We need the roof of a bicycle oil lamp. It must let the flame's gas out and keep rain off. Datum: x forward and y sideways from the lamp's middle, z up from the tank's foot.

- Body: front flanges and back wall have inner faces at x = ±20.5, up to z = 83; the side walls' inner faces are at y = ±24.5. Sloping shoulders rise between them to z = 91.5, x within ±19.4.
- Baffle: an arch over the flame, top at z = 108, open at its ends, x = ±19.4. Gas leaves there and must escape sideways.
- Keep clear: the bezel's swage, radius 22.5 round y = 0, z = 60, at the front; a rivet head up to z = 75.2 at the back.
- Badge: 41 x 17.5 mm, its back curved to radius 10.8 about the line x = 15, z = 101.5, centred 18 degrees above level. Two tabs, 3 x 0.4 mm, enter at y = ±21.

Expect 200 °C. Stay below z = 130 and within 80 mm of width. Quantity: 30,000 a year.

Gas reaches the hood at the front and back of the arch and has to turn sideways. The hood is therefore one strip bent over the lamp, open at both ends, with a bulge at front and back. Each bulge reaches x = 25 inside, which leaves 5.6 mm beyond the arch for the gas to turn.

It is 0.8 mm DC01 steel, blanked flat and formed over a mandrel, so the profile is arcs joined by flats. At 200 °C soft solder is out; the feet slip inside the body's flanges and back wall and are spot welded.

The front bulge has the badge's 10.8 mm radius outside, with two slots of 3.4 x 1.2 mm for the tabs. A crosswise ridge stiffens the roof and sheds rain forward and back; it tops out at about z = 118. The strip widens from 43 mm at the waist to 72 mm at the ridge, so the roof overhangs the openings. The front foot is cut to radius 22.9 round the swage, and the back foot ends at z = 76, above the rivet.

CAD program (FreeCAD, mm):

```python
"""Hood."""

from math import atan2, cos, radians, sin, tan
import FreeCAD as App
import Part
from FreeCAD import Vector

THIN = 0.4
SHEET = 0.5
PLATE = 0.8
AXIS_Z = 60  # lens, flame and reflector
BODY_D, BODY_W = 42, 50
FRONT, SIDE = BODY_D / 2, BODY_W / 2
WALL_Z1 = 83
RIDGE_Z, RIDGE_W, RIDGE_R, COVE_X, COVE_R = 118, 72, 1.6, 8, 18
BULGE_X, BULGE_Z, BULGE_R, ROOF_SLOPE, UNDER_SLOPE = 15, 101.5, 10, 6, 31
WAIST_Z, WAIST_W, WAIST_R = 88, 43, 6
HOOD_FRONT_Z, HOOD_BACK_Z = 71, 76
BADGE_TILT = 18
BADGE_TAB = 3
BADGE_SPAN = 42.4
BADGE_R = BULGE_R + PLATE
BADGE_PLACE = App.Placement(Vector(BULGE_X, 0, BULGE_Z), App.Rotation(Vector(0, 1, 0), 90 - BADGE_TILT))
SWAGE_R = 22.5
STEPS = 40  # along the side of a curved plate


def both_sides(*corners):
    """The corners, then their mirror images across u = 0."""
    return [*corners, *[(-u, *rest) for u, *rest in reversed(corners) if u]]


def normal(tilt):
    """The direction in the XZ plane that leans by tilt from +Z towards +X."""
    return Vector(sin(tilt), 0, cos(tilt))


def half_width(z):
    """Half the width of the hood at a height above the waist."""
    return WAIST_W / 2 + (z - WAIST_Z) * (RIDGE_W - WAIST_W) / 2 / (RIDGE_Z - WAIST_Z)


def flat_plate(start, end, outward):
    """The flat plate over the line from start to end."""
    across = Vector(0, RIDGE_W, 0)
    sheet = Part.makeLine(start - across, end - across).extrude(across * 2)
    return sheet.common(outline).Faces[0].extrude(outward * PLATE)


def curved_plate(centre, radius, start, end):
    """The plate round a bend between two tilts; the radius is negative in a hollow."""

    def arc(r):
        return Part.Arc(*[centre + normal(tilt) * r for tilt in (start, (start + end) / 2, end)]).toShape()

    def rim(depth):
        steps = range(-2, STEPS + 3)
        points = []
        for i in steps:
            out = normal(start + (end - start) * i / STEPS)
            y = half_width((centre + out * radius).z)
            points.append(centre + out * (radius + depth) + Vector(0, y, 0))
        curve = Part.BSplineCurve()
        curve.interpolate(Points=points, Parameters=[float(i) for i in steps])
        return curve

    ends = [
        Part.makeLine(centre + normal(tilt) * radius, centre + normal(tilt) * (radius + PLATE))
        for tilt in (start, end)
    ]
    section = Part.Face(Part.Wire([arc(radius), ends[1], arc(radius + PLATE), ends[0]]))
    section.translate(Vector(0, -RIDGE_W, 0))
    plate = section.extrude(Vector(0, 2 * RIDGE_W, 0))

    # the sides stand square to the bend
    side = rim(-PLATE).makeRuledSurface(rim(2 * PLATE)).toShape()
    waste = side.extrude(Vector(0, RIDGE_W, 0))
    return plate.cut(waste).cut(waste.mirror(Vector(0, 0, 0), Vector(0, 1, 0))).Solids[0]


foot, lap, turn = FRONT - SHEET - PLATE, SIDE - 2 * SHEET - 0.2, 90 - ROOF_SLOPE + UNDER_SLOPE
reach, angle = BULGE_R / cos(radians(turn / 2)), radians(turn / 2 - UNDER_SLOPE)
x, z = BULGE_X + reach * cos(angle), BULGE_Z + reach * sin(angle)
waist, cove = (foot, z - (x - foot) / tan(radians(UNDER_SLOPE))), (COVE_X, z + (x - COVE_X) * tan(radians(ROOF_SLOPE)))

# the space under the hood, rounded along its length
inside = [Vector(u, 0, v) for u, v in both_sides((foot, HOOD_FRONT_Z), waist, (x, z), cove, (0, RIDGE_Z))]
radii = [WAIST_R, BULGE_R, COVE_R, RIDGE_R, COVE_R, BULGE_R, WAIST_R]
tilts = [atan2(b.z - a.z, a.x - b.x) for a, b in zip(inside, inside[1:])]

corners = [
    Vector(-BODY_D, u, v)
    for u, v in both_sides((lap, HOOD_FRONT_Z), (lap, WALL_Z1), (WAIST_W / 2, WALL_Z1 + lap - WAIST_W / 2), (WAIST_W / 2, WAIST_Z), (RIDGE_W / 2, RIDGE_Z))
]
outline = Part.Face(Part.makePolygon(corners + corners[:1])).extrude(Vector(2 * BODY_D, 0, 0))

# the skin is every face but the bottom and the two sides
plates = []
start = inside[0]
for corner, radius, before, after in zip(inside[1:], radii, tilts, tilts[1:]):
    if after > before:
        radius = -radius
    n1, n2 = normal(before), normal(after)
    centre = corner - (n1 + n2) * (radius / (1 + n1.dot(n2)))
    plates.append(flat_plate(start, centre + n1 * radius, n1))
    plates.append(curved_plate(centre, radius, before, after))
    start = centre + n2 * radius
plates.append(flat_plate(start, inside[-1], normal(tilts[-1])))
hood = plates[0].multiFuse(plates[1:], 1e-5).removeSplitter()

# the front foot clears the bezel, the back foot the rivets, and two slots take the badge's tabs
bezel = Part.makeCylinder(SWAGE_R + THIN, FRONT, Vector(0, 0, AXIS_Z), Vector(1, 0, 0))
rivets = Part.makeBox(BODY_D, BODY_W, HOOD_BACK_Z, Vector(-FRONT - BODY_D / 2, -BODY_W / 2, 0))
hood = hood.cut(bezel).cut(rivets)
for y in (-BADGE_SPAN / 2 + THIN, BADGE_SPAN / 2 - THIN):
    slot = Part.makeBox(BADGE_TAB + THIN, 3 * THIN, 2 * BADGE_R, Vector(-(BADGE_TAB + THIN) / 2, y - 1.5 * THIN, 0))
    slot.Placement = BADGE_PLACE
    hood = hood.cut(slot)

result = hood
Part.show(result)
```
